- The last gear of a small wheel drive; it turns the axle that carries the wheel.
- Axle: a steel square, 3.1 mm across flats with corners trimmed to 4 mm, from z = 0 (datum, the retaining clip's face) to a shoulder at z = 12.6. The gear goes on from the clip's end and must have no play in rotation.
- Driver: acetal pinion, module 0.8, 12 teeth, shifted out by 0.35 module, 16 mm from the axle, teeth from z = 5.8 to 13.2. Ratio 28:12, backlash 0.13 mm.
- The driver's own larger wheel turns between z = 1.8 and 5.8 and comes within 5.1 mm of the axle's centre.
- The case leaves a radius of 12.5 mm round the teeth, up to z = 13.6. A nylon thrust washer, 9 mm across and 0.8 mm thick, lies on the hub's upper end, from z = 12.6 to 13.4.
- 0.285 N m steady, 0.63 N m at the current limit, up to 112 rpm, reversing often.
- Grease and damp air. Quantity: 400,000 a year.

The driver is acetal, so this gear is unfilled nylon, PA6: the pair is unlike, and no glass fibre wears the pinion. It is moulded, teeth and square hole together.

The 28 teeth are 6 mm wide and start 1 mm above the driver's larger wheel. They are shifted inward by 0.35 module to suit the pinion. Below them the hub shrinks to 8 mm and passes that wheel with about 1 mm to spare. It fills the whole 12.6 mm between clip and shoulder.

Frequent reversing would hammer a loose square. The hole is 3.02 mm across, 0.08 mm tight, and straight for 7.5 mm from the shoulder end; the rest has draft, so the core pin releases. A 0.2 mm chamfer leads the axle in.

A 2 mm web in the middle of the face, with six ribs below, joins hub and rim without a thick section. Three gates on pads sit beside the hub, 0.3 mm below the gear's face.

CAD program (FreeCAD, mm):

```python
"""Output gear. z = 0 is the underside of the teeth, 6.8 mm above the clip's face.
The heights among the constants count from the case's outer face, 8.7 mm below the clip's face.
"""

import math
import FreeCAD as App
import Part
from FreeCAD import Vector

FINE_DRAFT = 0.6
WALL, FLOOR, RIB = 2.0, 1.8, 1.1
ROOT_R = 0.5
STAGES = [(0.5, 12, 37, 3, 0.1), (0.5, 13, 39, 3, 0.13), (0.6, 13, 35, 4, 0.1), (0.8, 12, 28, 6, 0.13)]
PRESSURE_ANGLE, SHIFT, PINION_THINNING = 20, 0.35, 0.05  # pinions are shifted out, wheels in; the wheels give the rest of the backlash
WHEEL_DEPTHS = (2.25, 2.4, 2.25, 2.25)
FLOOR_GAP, PLANE_GAP, END_PLAY = 0.7, 1, 0.2  # end play at each face: overlapping wheels stay 0.6 apart
HUB_STEP = 0.2
GATES, GATE_OFFSET, GATE_PAD_D, GATE_SINK = 3, 2.1, 2.2, 0.3  # pads on the web beside the hub take the gates, below the wheel's face
PLANE_Z = [FLOOR + FLOOR_GAP + PLANE_GAP * k + sum(stage[3] for stage in STAGES[:k]) for k in range(4)]  # each wheel's underside
GEAR_HEAD = [PLANE_Z[k] + STAGES[k][3] + 2 * END_PLAY + HUB_STEP for k in range(1, 4)]
OUTPUT_HUB_D, OUTPUT_HUB_Z, OUTPUT_RIM_D, OUTPUT_LEAD_IN = 8, 8.7, 16.4, 0.2
HOOD_Z = GEAR_HEAD[2] + END_PLAY
AXLE_SQUARE, SQUARE_GRIP, SQUARE_LAND = 3.1, 0.08, 7.5  # across the flats; the output gear's interference, and the length over which it has no draft
WASHER_T = 0.8
OUTPUT_HUB_TOP = HOOD_Z - WASHER_T - END_PLAY

UP = Vector(0, 0, 1)


def polar(r, angle, about=Vector(0, 0, 0)):
    return about + Vector(r * math.cos(math.radians(angle)), r * math.sin(math.radians(angle)), 0)


def spline(points):
    curve = Part.BSplineCurve()
    curve.interpolate(points)
    return curve.toShape()


def rounded_square(side, radius, z, turn):
    """The outline of a level square with round corners, turned about the upright axis."""
    reach = (side / 2 - radius) * math.sqrt(2)
    centres = [polar(reach, turn + 45 + 90 * k, Vector(0, 0, z)) for k in range(4)]
    edges = []
    for k, centre in enumerate(centres):
        angle = turn + 90 * k
        end = polar(radius, angle + 90, centre)
        edges.append(Part.Arc(polar(radius, angle, centre), polar(radius, angle + 45, centre), end).toShape())
        edges.append(Part.LineSegment(end, polar(radius, angle + 90, centres[(k + 1) % 4])).toShape())
    return Part.Wire(edges)


def drafted(at, d, z, to_z, angle=FINE_DRAFT, corner=0.0):
    """Extrudes a level disc up or down from z to to_z, narrowing on the way; corner rounds the far edge."""
    rise = abs(to_z - z)
    far_r = d / 2 - rise * math.tan(math.radians(angle))
    prism = Part.makeCone(d / 2, far_r, rise, at + Vector(0, 0, z), Vector(0, 0, 1 if to_z > z else -1))
    if corner:
        prism = prism.makeFillet(corner, [e for e in prism.Edges if abs(e.CenterOfMass.z - to_z) < 0.01])
    return prism


def boss(d, tip_z, root_z):
    """A round boss, d across at its tip, that widens toward its root."""
    height = abs(root_z - tip_z)
    root_r = d / 2 + height * math.tan(math.radians(FINE_DRAFT))
    return Part.makeCone(d / 2, root_r, height, Vector(0, 0, tip_z), Vector(0, 0, 1 if root_z > tip_z else -1))


def pitch_radius(module, teeth):
    return module * teeth / 2


def tip_radius(module, teeth, shift):
    return pitch_radius(module, teeth) + module * (1 + shift)


def gear_outline(module, teeth, shift, depth, thinning, first_tooth):
    """Involute teeth with round roots; first_tooth is the angle at which one of them points."""
    pitch, tip = pitch_radius(module, teeth), tip_radius(module, teeth, shift)
    pressure = math.radians(PRESSURE_ANGLE)
    base, root = pitch * math.cos(pressure), tip - depth * module
    at_base = (math.pi / 2 + 2 * shift * math.tan(pressure)) / teeth - thinning / 2 / pitch + math.tan(pressure) - pressure
    start = max(base, root + 0.25 * module)
    radii = [start + (tip - start) * part for part in (0, 0.2, 0.45, 0.7, 1)]
    flank = [(r, math.degrees(at_base - math.tan(math.acos(base / r)) + math.acos(base / r))) for r in radii]
    step = 360 / teeth
    edges = []
    for angle in (first_tooth + k * step for k in range(teeth)):
        rising = [polar(r, angle - half) for r, half in flank]
        falling = [polar(r, angle + half) for r, half in flank[::-1]]
        edges.append(spline(rising))
        edges.append(Part.Arc(rising[-1], polar(tip, angle), falling[0]).toShape())
        edges.append(spline(falling))
        edges.append(Part.Arc(falling[-1], polar(root, angle + step / 2), polar(start, angle + step - flank[0][1])).toShape())
    return Part.Face(Part.Wire(edges))


def wheel_teeth(stage):
    module, _, teeth, width, backlash = STAGES[stage]
    return gear_outline(module, teeth, -SHIFT, WHEEL_DEPTHS[stage], backlash - PINION_THINNING, 0).extrude(UP * width)


def mesh_turn(stage):
    """The turn, at assembly, that brings a gap of this stage's wheel to face its driver, on +y."""
    return 90 + 180 / STAGES[stage][2]


def gate_places(hub_d):
    return [polar(hub_d / 2 + GATE_OFFSET, k * 360 / GATES) for k in range(GATES)]


width = STAGES[3][3]
foot, head = OUTPUT_HUB_Z - PLANE_Z[3], OUTPUT_HUB_TOP - PLANE_Z[3]
core = (width - WALL) / 2

gear = wheel_teeth(3)
gear = gear.cut(drafted(Vector(0, 0, 0), OUTPUT_RIM_D, 0, core, 5, ROOT_R))
gear = gear.cut(drafted(Vector(0, 0, 0), OUTPUT_RIM_D, width, width - core, 5, ROOT_R))

# six ribs under the web
rib_length = OUTPUT_RIM_D + 1
rib = Part.makeBox(rib_length, RIB, core - 0.2, Vector(-rib_length / 2, -RIB / 2, 0.2))
added = [rib.rotated(Vector(0, 0, 0), UP, angle) for angle in (0, 60, 120)]
added.append(boss(OUTPUT_HUB_D, foot, core))
added.append(boss(OUTPUT_HUB_D, head, width - core))
for at in gate_places(OUTPUT_HUB_D):
    added.append(drafted(at, GATE_PAD_D, width - core, width - GATE_SINK, 5))
gear = gear.multiFuse(added).removeSplitter()

# pressed on the axle's square, it carries the torque without play
side, corner_r = AXLE_SQUARE - SQUARE_GRIP, 0.3
land_z = head - SQUARE_LAND
growth = (land_z - foot) * math.tan(math.radians(FINE_DRAFT))
square = rounded_square(side, corner_r, land_z, -mesh_turn(3))
wide_square = rounded_square(side + 2 * growth, corner_r + growth, foot, -mesh_turn(3))
gear = gear.cut(Part.Face(square).extrude(UP * SQUARE_LAND))
gear = gear.cut(Part.makeLoft([wide_square, square], True, True))
gear = gear.removeSplitter()

lead_in = [e for e in gear.Edges if abs(e.CenterOfMass.z - head) < 0.01 and e.Length < AXLE_SQUARE]
gear = gear.makeChamfer(OUTPUT_LEAD_IN, lead_in)

result = gear
Part.show(result)
```
